We need the rear half of a robot's bell-shaped skirt, 500 a year. The datum is the floor under the robot's middle, with x to the side, y to the rear and z up.

Below, the base cover ends at z = 92, where the body is 273 to each side and 284 to the rear. Above, the torso starts at z = 640, with 165 and 126. The front skirt meets it at y = 0 and is 218 to each side at z = 280 and 174 at z = 520.

Four steel tabs with M4 threads and 1.5 mm rubber pads wait behind the skin, at about x = ±208, y = 18, z = 313 and x = ±165, y = 14, z = 618. An ultrasonic bezel of 70 x 36 sits at z = 385, and a switch panel needs a 96 x 40 opening at z = 520, both centred. The sensor in the bezel has a plug-in lead from the frame, with a few centimetres of slack. When the arms hang, the hands are beside the skirt, from x = ±191 outward and down to z = 562.

Technicians take the skirt off to change the battery. Visitors may lean on it with 150 N.

This is a smooth shell about 546 wide and 547 high that needs no inner bosses. At 500 a year I vacuum form it from ABS sheet to a 4 mm wall, and avoid a very large injection mould.

The sheet draws to the rear, so the sides lean in by 3 degrees from the seam. All edges and openings are routed afterwards. The edges stand back 0.4 mm at the seam and at the torso, and 0.8 mm above the base cover, so that neighbouring shells don't rub.

Four M4 countersunk screws, two on each side near the seam, pull the shell against the padded tabs. Their heads lie just under the surface. Four screws and the plug of the ultrasonic sensor are also all that a technician has to undo before the shell comes straight off backward. The arms are swung forward first, since the hanging hands leave only about 50 mm for a driver in front of the upper screws. The sensor's plug is behind the shell, though, and its short lead lets the shell come back only a few centimetres, too little to reach in with an arm. The lead must be made 200 mm longer, so that the shell can be drawn back that far and unplugged before it is taken away.

The bezel's opening has 0.1 mm of play all round, close enough for bonding. The switch opening has 8 mm corners, since a sharp corner would start a crack.

The part in CadQuery (millimetres):

```python
"""Rear skirt."""

import math
import cadquery as cq

# height, half width, depth and fullness
BODY = [(0, 281, 291, 2.2), (25, 280, 290, 2.2), (92, 273, 284, 2.2), (140, 262, 274, 2.2), (210, 240, 252, 2.2),
        (280, 218, 228, 2.25), (385, 194, 194, 2.3), (520, 174, 154, 2.4), (640, 165, 126, 2.5), (800, 158, 108, 2.7),
        (950, 163, 104, 3), (1050, 171, 100, 3.4), (1120, 173, 92, 3.6), (1160, 173, 83, 3.4), (1177, 169, 77, 3.1),
        (1186, 153, 73, 2.8), (1193, 124, 69, 2.6), (1205, 108, 66, 2.6), (1224, 95, 63, 2.6), (1240, 85, 60, 2.6)]
SHELL_WALL, SHELL_DRAFT = 4, 3  # vacuum-formed ABS
TRIM = 12  # the forming tools run on this far past the side seam
SEAM = 0.4  # each shell stands back from a seam by this much
BAND_Z = 92
WAIST_Z = 640
SONAR_Z = 385
SONAR_SIZE = (70, 36)
SERVICE_Z, SERVICE_WINDOW = 520, (96, 40)  # main switch and charge socket
SHELL_SCREWS = {"deck": (313, 18), "hip": (618, 14)}  # height, and y
SCREW_SINK = 0.25


def blend(rows):
    """A fair curve through the rows that doesn't overshoot them: gives the row at u, from 0 to 1."""
    steps = [math.hypot(b[0] - a[0], max(abs(q - p) for p, q in zip(a[1:3], b[1:3]))) for a, b in zip(rows, rows[1:])]
    rates = [[(q - p) / h for p, q in zip(a, b)] for a, b, h in zip(rows, rows[1:], steps)]
    slopes = [rates[0], *([2 * p * q / (p + q) if p * q > 0 else 0 for p, q in zip(a, b)] for a, b in zip(rates, rates[1:])), rates[-1]]

    def row(u):
        s, k = u * sum(steps), 0
        while k < len(steps) - 1 and s > steps[k]:
            s, k = s - steps[k], k + 1
        t, h = s / steps[k], steps[k]
        return [(1 + 2 * t) * (1 - t) ** 2 * a + t * (1 - t) ** 2 * h * p + t * t * (3 - 2 * t) * b + t * t * (t - 1) * h * q
                for a, b, p, q in zip(rows[k], rows[k + 1], slopes[k], slopes[k + 1])]
    return row


def where(rising, value):
    """The place from 0 to 1 at which a rising function has this value."""
    low, high = 0, 1
    for _ in range(40):
        mid = (low + high) / 2
        low, high = (mid, high) if rising(mid) < value else (low, mid)
    return low


def oval(angle, n):
    c, s = math.cos(angle), math.sin(angle)
    r = (abs(c) ** n + abs(s) ** n) ** (-1 / n)
    return c * r, s * r


body_row = blend(BODY)


def body_skin(u, v):
    """The rear surface of the body: u runs up, v round from seam to seam."""
    z, a, depth, n = body_row(u)
    c, s = oval(math.pi * v, n)
    return cq.Vector(-c * (a - math.tan(math.radians(SHELL_DRAFT)) * depth * s), depth * s, z)


def body_level(z):
    return where(lambda u: body_row(u)[0], z)


def tangents(u, v, step=1e-4):
    up = (body_skin(u + step, v) - body_skin(u - step, v)) * (0.5 / step)
    around = (body_skin(u, v + step) - body_skin(u, v - step)) * (0.5 / step)
    return up, around


def skirt_form(wall, counts=(18, 24)):
    """The solid that lies wall deep under the rear skin and runs past its seam."""
    low, high = body_level(BAND_Z - 20), body_level(WAIST_Z + 20)
    sections = []
    for i in range(counts[0] + 1):
        u = low + (high - low) * i / counts[0]
        a, b = body_skin(u, 0), body_skin(u, 0.5)
        over, line = TRIM / (math.pi * b.y), []
        for j in range(counts[1] + 1):
            v = -over + (1 + 2 * over) * j / counts[1]
            up, around = tangents(u, v)
            p = body_skin(u, v) - up.cross(around).normalized() * wall
            if i in (0, counts[0]):
                p = p + up * ((a.z - p.z) / up.z)
            if j in (0, counts[1]):
                p = p + around * ((-TRIM - p.y) / around.y)
            line.append(p)
        sections.append(cq.Wire.assembleEdges([
            cq.Edge.makeSpline(line, parameters=list(range(len(line)))),
            cq.Edge.makeLine(line[-1], line[0]),
        ]))
    return cq.Workplane(obj=cq.Solid.makeLoft(sections))


def window(size, z, r, grow=0):
    """A rounded opening, cut along y through the rear shell."""
    outline = cq.Sketch().rect(size[0] + 2 * grow, size[1] + 2 * grow).vertices().fillet(r + grow)
    return cq.Workplane("XZ", origin=(0, 0, z)).placeSketch(outline).extrude(-400)


def countersink(level):
    """Seat for an ISO 10642 M4 screw on the left side, square to the skin."""
    z, y = SHELL_SCREWS[level]
    u = body_level(z)
    v = 1 - where(lambda v: body_skin(u, v / 2).y, y) / 2
    up, around = tangents(u, v)
    n = up.cross(around).normalized()
    place = cq.Location(cq.Plane(body_skin(u, v) - n * SCREW_SINK, around, n))

    rim = 2.24 * 4 / 2
    seat = (
        cq.Workplane("XZ")
        .polyline([(0, 3), (rim, 3), (rim, 0), (2.25, 2.25 - rim), (2.25, -7), (0, -7)])
        .close()
        .revolve(360, (0, 0), (0, 1))
    )
    return cq.Workplane(obj=seat.val().moved(place))


trimmed = (
    cq.Workplane("XY", origin=(0, SEAM, BAND_Z + 2 * SEAM))
    .box(800, 400 - SEAM, WAIST_Z - BAND_Z - 3 * SEAM, centered=(True, False, False))
)

skirt = (
    skirt_form(0)
    .intersect(trimmed)
    .cut(skirt_form(SHELL_WALL))
    .cut(window(SERVICE_WINDOW, SERVICE_Z, 8))
    .cut(window(SONAR_SIZE, SONAR_Z, 7, 0.1))
)

for level in SHELL_SCREWS:
    seat = countersink(level)
    skirt = skirt.cut(seat).cut(seat.mirror("YZ"))

result = skirt
```
